Each pull cord in a robotic hand ends at a small piece that it is tied to, and that keeps it from being drawn back into its channel. The cord is braided polyethylene, 0.8 mm thick, and pulls with up to 71 N at the middle of the piece. The piece lies in a pocket 4.6 mm long and 3 mm wide, which supports it on both sides of a gap of up to 2.2 mm for the knot. One of these pockets has a round well of 5.2 mm above it, in which the piece must turn freely to take up slack. Hands get splashed with water. There are eight in a hand, so 800 a year.

A short barrel with a waist does this: 2.8 mm across and 4.2 long, which leaves 0.2 and 0.4 mm of play in the pocket. The cord is tied round the waist, 1.6 mm across and 1.3 wide, so it can't slip off an end.

The waist is the weakest section. Half of 71 N acts about 1.45 mm from the middle, which gives 51 N mm. Over a section modulus of 0.40 mm³ that is about 130 MPa, well within 7075-T6.

The ends have 0.3 mm chamfers. They bring the greatest width of the lying barrel down to 4.7 mm, which leaves about 0.2 mm all round as it turns in the 5.2 mm well. At 800 a year it is turned from bar in one set-up, then tumbled so that no edge cuts the braid.

The model, in build123d:

```python
"""Anchor."""

from build123d import *

ANCHOR_D = 2.8
ANCHOR_L = 4.2
ANCHOR_CHAMFER = 0.3
WAIST_D = 1.6
WAIST_W = 1.3

with BuildPart() as anchor:  # the cord is tied round its waist
    Cylinder(ANCHOR_D / 2, ANCHOR_L)
    chamfer(anchor.edges().filter_by(GeomType.CIRCLE), ANCHOR_CHAMFER)
    with BuildSketch(Plane.XZ):
        with Locations((WAIST_D / 2, 0)):
            Rectangle(ANCHOR_D, WAIST_W, align=(Align.MIN, Align.CENTER))
    revolve(axis=Axis.Z, mode=Mode.SUBTRACT)

result = anchor.part
```
